Job in the product: join a servo's output disc to the small gear that drives a wrist joint of a robotic arm. The datum is the disc's face, on the servo's axis.

- Servo disc: 26 mm across, four M2.5 threads 2.5 mm deep on a 22 mm circle.
- Gear: begins at 6.5 mm and needs a face there to stand on. It has a hexagonal bore, 10 mm across flats, and slides on from the free end.
- A fixed pin supports the gear's far end and reaches back to 16.5 mm.
- Screw heads must stay clear of the gear's teeth.
- Torque: 2.1 N·m for long periods, 3.4 N·m at the servo's limit, in both directions.
- Three a year, one for each wrist joint.

The servo's threads are only 2.5 mm deep, so the flange's thickness must match a stock screw, which should use nearly all of the thread without touching bottom. At 1.6 mm, an M2.5 × 4 screw gets 2.4 mm of thread. That leaves only 0.1 mm, and a stock screw may be 0.24 mm too long, so I try each one in the flange and file back any that stands out more than 2.4 mm. Four screws share the 3.4 N·m, which is 77 N each at their radius.

A 13 mm boss rises to 6.5 mm and gives the gear its seat. It also lifts the gear 2.4 mm clear of the screw heads, and it is slim enough to leave those heads free.

The drive is a hexagon, 9.94 mm across flats: 0.06 mm under the bore, so that the gear slides on by hand with little backlash. It stops at 15 mm, 1.5 mm short of the fixed pin.

I mill it in one piece from 7075-T6. The torque is small, but it reverses on the hexagon's narrow edges, and the harder alloy resists wear there.

The part in CadQuery (millimetres):

```python
"""Horn coupling."""

import math
import cadquery as cq

GEAR_W = 18
PINION_Z, PINION_HEX, COUPLING_T = 6.5, 10, 1.6  # from the horn's face
NEEDLE = (8, 12, 8)  # HK0808, in the pinion's free end
CLEAR = {2.5: 2.9, 3: 3.4, 4: 4.5, 5: 5.5, 6: 6.6, 8: 9}

HORN_BOLTS = (22, 4)  # pitch circle diameter, count

PINION_END = PINION_Z + GEAR_W
HEX_END = PINION_END - NEEDLE[2] - 1.5

coupling = (
    cq.Workplane("XY")
    .circle(28 / 2)
    .extrude(COUPLING_T)
    .faces(">Z")
    .workplane()
    .polarArray(HORN_BOLTS[0] / 2, 0, 360, HORN_BOLTS[1])
    .hole(CLEAR[2.5])
)
collar = cq.Workplane("XY", origin=(0, 0, COUPLING_T)).circle(13 / 2).extrude(PINION_Z - COUPLING_T)
hexagon = (
    cq.Workplane("XY", origin=(0, 0, PINION_Z))
    .polygon(6, (PINION_HEX - 0.06) / math.cos(math.radians(30)))
    .extrude(HEX_END - PINION_Z)
)

result = coupling.union(collar).union(hexagon)
```
